- Finger nut on top of a coffee grinder. It clamps a toothed lock that holds the grind setting.
- Datum: the nut's clamping face, z = 0.
- Shaft: M8 × 1 with two flats cut through the thread. It reaches 7 to 9 mm into the nut, depending on the setting.
- The lock has a round well, 18 mm across and 4 mm deep, with the clamping floor at its bottom.
- To change the setting, the user undoes the nut by four turns, which frees the lock by 4 mm. The nut must still be on the shaft then.
- Worked by thumb and finger only, often damp.
- The nut is the most visible part of the product and should hide the shaft's end.
- Height: at most 23 mm, so that it stays below the top of the crank's knob.
- 50,000 a year.

The thread has to take 9 mm of shaft without bottoming, so it is 11.5 mm long in a blind hole drilled to 13.2 mm. The extra depth gives the tap room. After four turns the shaft still reaches at least 3 mm into the nut.

A flange 17.6 mm across and 2.5 mm high sits in the lock's well and spreads the clamping force. Above it the body narrows to 13 mm, which leaves space for fingers to reach the lock. The nut is 16 mm high, so 12 mm of it stands clear of the well. Forty-eight fine grooves, 0.2 mm deep, give damp fingers a grip.

The closed crown hides the shaft's end and has a shallow dish, 10.5 mm across. Everything is round about one axis, so the nut is turned from stainless 303 bar, which cuts and taps cleanly and needs no plating.

The part in FreeCAD (millimetres):

```python
"""Cap nut."""

import FreeCAD as App
import Part
from FreeCAD import Vector
from math import radians, tan

THREAD_D = 8
PITCH = 1
NUT_D, NUT_EDGE, NUT_FLANGE_D, NUT_RIBS, NUT_RIB_DEPTH = 13, 1, 17.6, 48, 0.2
DISH_D, DISH_DEPTH = 10.5, 0.4
NUT_H = 16
NUT_FLANGE_H = 2.5
NUT_THREAD_L = 11.5
NUT_DRILLED = 13.2


def lean(height, angle):
    return height * tan(radians(angle))


def lines(*points):
    return Part.makePolygon([Vector(x, 0, z) for x, z in points]).Edges


def arc(start, end, centre):
    """Quarter arc from start to end, as (x, z) points."""
    a, b, c = [Vector(x, 0, z) for x, z in (start, end, centre)]
    middle = c + ((a + b) * 0.5 - c).normalize() * (a - c).Length
    return Part.Arc(a, middle, b).toShape()


flange, body, core = NUT_FLANGE_D / 2, NUT_D / 2, (THREAD_D - PITCH) / 2
edges = lines(
    (THREAD_D / 2, 0),
    (flange, 0),
    (flange, NUT_FLANGE_H - NUT_EDGE),
)
edges.append(arc(
    (flange, NUT_FLANGE_H - NUT_EDGE),
    (flange - NUT_EDGE, NUT_FLANGE_H),
    (flange - NUT_EDGE, NUT_FLANGE_H - NUT_EDGE),
))
edges += lines(
    (flange - NUT_EDGE, NUT_FLANGE_H),
    (body + 0.5, NUT_FLANGE_H),
)
edges.append(arc(
    (body + 0.5, NUT_FLANGE_H),
    (body, NUT_FLANGE_H + 0.5),
    (body + 0.5, NUT_FLANGE_H + 0.5),
))
edges += lines(
    (body, NUT_FLANGE_H + 0.5),
    (body, NUT_H - NUT_EDGE),
)
edges.append(arc(
    (body, NUT_H - NUT_EDGE),
    (body - NUT_EDGE, NUT_H),
    (body - NUT_EDGE, NUT_H - NUT_EDGE),
))
edges += lines(
    (body - NUT_EDGE, NUT_H),
    (DISH_D / 2, NUT_H),
    (DISH_D / 2, NUT_H - DISH_DEPTH),
    (0, NUT_H - DISH_DEPTH),
    (0, NUT_DRILLED + lean(core, 20)),
    (core, NUT_DRILLED),
    (core, NUT_THREAD_L),
    (THREAD_D / 2, NUT_THREAD_L),
    (THREAD_D / 2, 0),
)
nut = Part.Face(Part.Wire(edges)).revolve(Vector(0, 0, 0), Vector(0, 0, 1), 360)

# straight knurl
r, c, z = 1.5 * NUT_RIB_DEPTH, body + NUT_RIB_DEPTH / 2, NUT_FLANGE_H + 1
diamond = Part.makePolygon([
    Vector(c + r, 0, z),
    Vector(c, r, z),
    Vector(c - r, 0, z),
    Vector(c, -r, z),
    Vector(c + r, 0, z),
])
groove = Part.Face(diamond).extrude(Vector(0, 0, NUT_H - NUT_EDGE - NUT_FLANGE_H - 1.1))
knurl = [
    groove.rotated(Vector(0, 0, 0), Vector(0, 0, 1), (i + 0.5) * 360 / NUT_RIBS)
    for i in range(NUT_RIBS)
]

result = nut.cut(knurl)
Part.show(result)
```
